- Rides on a brush carriage and trips a fixed roller switch near the top of its travel, which stops the motor.
- Datum: x sideways from the switch's middle, z up from the middle of the carriage board.
- Switch: its free roller reaches x = 19.3 mm. It is tripped and safely held at 15.5, with its centre then 265 mm above the carriage's middle position, and the lever is solid at 14.2. The roller is 3.2 mm wide and runs 4 mm in front of the board's outer face.
- It must trip with the carriage 184 mm above its middle position; the holding surface then has to begin 262 mm above that position. The carriage can run on to 197 mm and must not harm the switch.
- Board: top edge at z = 30, with 4.5 mm holes at x = 22.5 and 36.5, z = 23. A live copper bar on the board's other face reaches z = 12.5.
- The switch's earthed bracket extends to x = 12.
- Speed 67 mm/s; 600 cams a year.

A switch that the carriage may overrun has to be passed, not struck. The cam therefore has a slope that pushes the roller aside and a flat that holds it there.

The flat lies 15.5 mm from the switch's middle, 1.3 mm short of solid. It begins at z = 262 − 184 = 78 mm and runs down 63 mm. It reaches the roller's centre at 265 − 78 = 187 mm of travel and carries the roller through the last 10 mm; from 184 to 187 mm the lower end of the slope keeps the switch tripped. Above it, a slope at 30° to the travel falls back 8.1 mm over 14 mm of height. Its top is 23.6 mm from the switch's middle, clear of the free roller at 19.3.

The material is G10 laminate, 8 mm thick, routed from sheet. It insulates: the cam's screws end close to a live bar, and it passes less than 4 mm from an earthed bracket. The thickness centres it on the roller, with over 2 mm to spare on each side.

The foot starts at z = 15 and takes two M4 screws.

The model, in build123d:

```python
"""Limit cam.

Origin: the cam's middle in width and thickness, level with the middle of the carriage board.
x points toward the switch, whose middle lies at x = 29.5; y points up (the brief's z); z runs through the thickness.
"""

import math
from functools import cache
from build123d import *

CLEAR = {3: 3.4, 4: 4.5, 5: 5.5, 6: 6.6, 8: 9, 10: 11, 12: 13.5}
LIMIT_Z = 252
CAM_TRIP_Z = LIMIT_Z + 10
CAM_ANGLE = 30
CAM_RAMP = 14
CAM_W, CAM_T, CAM_FOOT, CAM_SCREW_Z, CAM_SCREW_PITCH = 28, 8, 15, 23, 14
LIMIT_TRIP = 184


def outline(*points):
    with BuildSketch() as sketch:
        Polygon(*points, align=None)
    return sketch.sketch


def ramp(x, trip):
    """Foot and top of the ramp on a cam's edge that trips a switch at this travel; y is the height above the board's middle."""
    heel = CAM_TRIP_Z - trip
    return [(x, heel), (x - math.copysign(CAM_RAMP * math.tan(math.radians(CAM_ANGLE)), x), heel + CAM_RAMP)]


def cam_plan():
    """Its flat faces +x."""
    x = CAM_W / 2
    heel, top = ramp(x, LIMIT_TRIP)
    return outline((-x, CAM_FOOT), (x, CAM_FOOT), heel, top, (-x, top[1]))


@cache
def make_limit_cam():
    with BuildPart() as cam:
        extrude(cam_plan(), amount=CAM_T / 2, both=True)
        with Locations((0, CAM_SCREW_Z)), GridLocations(CAM_SCREW_PITCH, 0, 2, 1):
            Hole(CLEAR[4] / 2)
    return cam.part


result = make_limit_cam()
```
